We need the cover of a cleaning robot's dust bin; the bin is also lifted out by it. Datum: the centre of the bin's rim.

- The rim is 184 x 98 mm with 8 mm corners and 2.5 mm walls.
- Each long side has a rib at its middle, 23 wide and 0.9 proud, from the rim to 10 below.
- Bin and cover pass up through an opening 189 x 103.
- The robot's lid presses down with 16 N in all, on four ribs 86 long, at 42 and 80 to each side, 2.5 above the rim.
- A filter inside starts 75 to the right; its top is 4 below the rim.
- The dirt comes in through a chimney on the bin's rear wall, 38 wide. It reaches to 8 behind the datum and ends 25 below the rim.
- When the inlet blocks, the fan draws 14 kPa under the cover, and the station that empties the bin up to 20 kPa.
- Lift about 10 N by hand; open without tools, several times a day.
- 2,000 a year.

Daily snapping asks for a plastic that bends without tiring: PP, injection moulded.

A loop on each long side drops over the bin's rib and catches under it. Its legs are 1.7 mm thick and give 0.9 mm over 10.2 mm, a strain of 1.5 x 1.7 x 0.9 / 10.2² = 2.2%, which PP stands. With the loops the cover is 101.8 mm wide and still passes the opening. The mould reaches down through the loops, so they need no slides.

Each snap stretches the legs' roots on the inside, and sharp ones could crack there. So they have a radius of 0.5 mm. It is sunk 0.6 mm into the plate's underside, where it clears the bin's rim.

Two finger pockets, 12.8 mm deep, leave a bridge of 16 mm between them to pinch. They lie inside the lid's inner ribs, and 17 mm forward of the middle, clear of the chimney's mouth.

The plate is 2.5 mm thick, and a lip 4 mm deep centres it in the bin and ends at the filter's top. As a flat plate it would see about 17 MPa at 20 kPa and sag several millimetres. The pockets' walls stiffen the middle; how much sag remains is to be tested.

Mouldings of this size stray by some tenths, so without play on the bin the cover would jam or not catch. The bin's mouth is 179 x 93 mm, and the lip is 0.3 mm smaller all round, 178.4 x 92.4 mm. The legs stand 98.4 mm apart on a bin 98 mm wide, and the loops catch 0.2 mm below the ribs' feet. Only the legs beside the windows are cut back, so the bars under the windows keep their full hold on the ribs.

The model, in build123d:

```python
"""Bin cover. The bin is lifted by its two finger pockets; its two loops snap under the bin's ribs, and a fingernail lifts them off.
It is drawn upright, where it sits in the robot: the datum, the centre of the bin's rim, lies at (0, 67, 243)."""

import math
from build123d import *

WALL = 2.5
DRAFT = 1
DEEP_DRAFT = 0.6
SIDES = (-1, 1)
SHUT_OFF = 4  # the lean of a face on which a mould's halves meet
COVER_LATCH_HALF = 12
COVER_LATCH_Z = (227, 233)  # the loops' lower edge, the feet of the bin's ribs
LATCH_PLAY = 0.2  # between the loops and the bin, sideways and under its ribs
LIP_PLAY = 0.3
ROOT_R, ROOT_DEPTH = 0.5, 0.6  # the radius at the legs' roots, and how deep it is sunk into the plate
BIN_HALF = 92
BIN_Y = (18, 116)
BIN_Z = (160, 243)
ADD = Mode.ADD
CUT = Mode.SUBTRACT
FAR = 300
ALONG_X = Plane.YZ  # sketch x, y, height: world y, z, x


def slope(degrees):
    return math.tan(math.radians(degrees))


def poly(points, r=0):
    """A closed outline. Its corners are rounded by r, or each by its own third number."""
    with BuildSketch() as sketch:
        Polygon(*[p[:2] for p in points], align=None)
        for p in points:
            if radius := (p[2] if len(p) > 2 else r):
                fillet(sketch.vertices().sort_by_distance((*p[:2], 0))[0], radius)
    return sketch.sketch.face()


def rect(x0, x1, y0, y1, r=0):
    with BuildSketch() as sketch:
        with Locations(((x0 + x1) / 2, (y0 + y1) / 2)):
            size = abs(x1 - x0), abs(y1 - y0)
            RectangleRounded(*size, r) if r else Rectangle(*size)
    return sketch.sketch.face()


def around(at, w, h, r=0):
    return rect(at[0] - w / 2, at[0] + w / 2, at[1] - h / 2, at[1] + h / 2, r)


def pad(sketch, z0, z1, draft=0, on=Plane.XY, mode=ADD):
    """Extrudes one sketch or several from height z0 to z1 over the plane; with draft it narrows on the way."""
    faces = [f if f.normal_at().Z > 0 else -f for s in (sketch if isinstance(sketch, list) else [sketch]) for f in s.faces()]
    solids = [extrude(face, abs(z1 - z0), taper=draft, mode=Mode.PRIVATE).solid() for face in faces]
    return add([on.location * Pos(0, 0, z0) * (solid if z1 > z0 else solid.mirror(Plane.XY)) for solid in solids], mode=mode)


def cut(sketch, z0, z1, draft=0, on=Plane.XY):
    return pad(sketch, z0, z1, draft, on, CUT)


def bin_plan(inset):
    return rect(inset - BIN_HALF, BIN_HALF - inset, BIN_Y[0] + inset, BIN_Y[1] - inset, 8 - inset)


top, grips, (low, catch) = BIN_Z[1] + WALL, [(s * 20, 84) for s in SIDES], COVER_LATCH_Z
catch -= LATCH_PLAY
root = BIN_Z[1] + ROOT_DEPTH
lean = (top - catch) * slope(SHUT_OFF)
with BuildPart() as cover:
    pad(bin_plan(0), BIN_Z[1], top)
    for y, s in zip(BIN_Y, SIDES):
        pad(rect(-COVER_LATCH_HALF - 4, COVER_LATCH_HALF + 4, y - s, y + s * 1.9), BIN_Z[1], top)
        pad(rect(-COVER_LATCH_HALF - 4, COVER_LATCH_HALF + 4, y, y + s * 1.9), BIN_Z[1], low, DEEP_DRAFT)
        cut(rect(-COVER_LATCH_HALF - lean, COVER_LATCH_HALF + lean, y - s * lean, y + s * 4), top, catch, SHUT_OFF)
        cut(poly([(y, low + 3), (y, low), (y + s, low)]), -FAR, FAR, on=ALONG_X)  # lead-in
        for k in SIDES:  # cuts the legs back beside the window, and rounds their roots above the bin's rim
            cut(poly([(y + s * (LATCH_PLAY + (root - low) * slope(DEEP_DRAFT)), low), (y + s * LATCH_PLAY, root, ROOT_R), (y - s * 1.3, root, ROOT_R), (y - s * 1.3, low)]),
                k * (COVER_LATCH_HALF - LATCH_PLAY), k * (COVER_LATCH_HALF + 5), on=ALONG_X)
    with BuildPart():
        pad(bin_plan(WALL + LIP_PLAY), BIN_Z[1], BIN_Z[1] - 4, DRAFT)
        cut(bin_plan(WALL + LIP_PLAY + 1.8), BIN_Z[1] - 4, BIN_Z[1], DRAFT)
    pad([around(at, 28, 44, 9) for at in grips], top - 1, top - 15, DRAFT)
    cut([around(at, 23.6, 39.6, 7) for at in grips], top, top - 12.8, DRAFT)

result = cover.part
```
